Patients hold this upright grip while a therapy robot moves their hand over a table. It must turn freely, so that the wrist is never twisted.

Heights are from the metal collar on which the grip stands.
- Spindle: hard-anodised, Ø13.85 up to 63 mm, then reduced to Ø11 up to 74 mm. At 17 mm it has a groove, Ø10 and 5 mm wide, for keeping the grip on.
- A printed collar with a Ø32.4 bore surrounds the lowest 33 mm and must turn with the grip. An M4 × 12 screw passes through it at 17 mm, its head seated 17.6 mm from the axis.
- At least 85 mm must be free above the collar, for an adult hand.
- Loads: 50 N sideways at 82 mm, and 1 kg downward.
- No lubrication; wiped between patients.
- 20 a year.

Acetal slides dry on anodised aluminium, so the grip can be its own bearing and needs no bushes. I turn it from bar.

The foot is Ø32 for 33 mm, to fit the collar. Above that it tapers to Ø27 under a low dome, 131 mm high in all, which leaves 98 mm for the hand.

The hole is drilled Ø13.8, 118 mm deep, which also saves weight. The first 68 mm is opened to Ø14 and runs on the spindle with 0.15 mm of play. A 50 N push at 82 mm presses with 50 × 82 / 63 = 65 N at the top of the spindle's full diameter, which is light for acetal.

An M4 thread crosses the wall at 17 mm. The screw holds the collar, and its end stands 5.6 mm from the axis, 0.6 mm clear of the groove's floor. The grip turns freely but cannot lift off.

The part in CadQuery (millimetres):

```python
"""Grip."""

import math

import cadquery as cq

END_GAP = 0.5
SLEEVE_Z = (129, 164)
GRIP_D, GRIP_TOP_D, GRIP_Z, GRIP_DOME, GRIP_PIP = 32, 27, (131, 262), 2, 1.2
GRIP_BORE = (14, 68)
GRIP_HOLLOW = (13.8, 118)
GRIP_SCREW_Z = 148


def grip_dome_radius():
    return ((GRIP_TOP_D / 2) ** 2 + GRIP_DOME ** 2) / (2 * GRIP_DOME)


length, straight = GRIP_Z[1] - GRIP_Z[0], SLEEVE_Z[1] - GRIP_Z[0]
rim = (GRIP_TOP_D / 2, length - GRIP_DOME)
dome_r = grip_dome_radius()
dome_mid = (rim[0] / 2, length - dome_r + math.sqrt(dome_r ** 2 - (rim[0] / 2) ** 2))

grip = (
    cq.Workplane("XZ")
    .polyline([(0, length), (0, 0), (GRIP_D / 2 - END_GAP, 0), (GRIP_D / 2, END_GAP), (GRIP_D / 2, straight), rim])
    .threePointArc(dome_mid, (0, length))
    .close()
    .revolve(360, (0, 0), (0, 1))
)

pip = cq.Solid.makeCone(0, GRIP_PIP / 2, GRIP_PIP / 2, pnt=cq.Vector(0, 0, length - GRIP_PIP / 2))
grip = grip.cut(cq.Workplane(obj=pip))

grip = (
    grip.cut(cq.Workplane("XY").circle(GRIP_BORE[0] / 2).extrude(GRIP_BORE[1]))
    .faces("<Z")
    .edges(cq.selectors.RadiusNthSelector(0))
    .chamfer(END_GAP)
)
grip = grip.cut(cq.Workplane("XY").circle(GRIP_HOLLOW[0] / 2).extrude(GRIP_HOLLOW[1]))

screw = cq.Workplane("YZ", origin=(0, 0, GRIP_SCREW_Z - GRIP_Z[0])).circle(4 / 2).extrude(GRIP_D / 2)  # M4
result = grip.cut(screw)
```
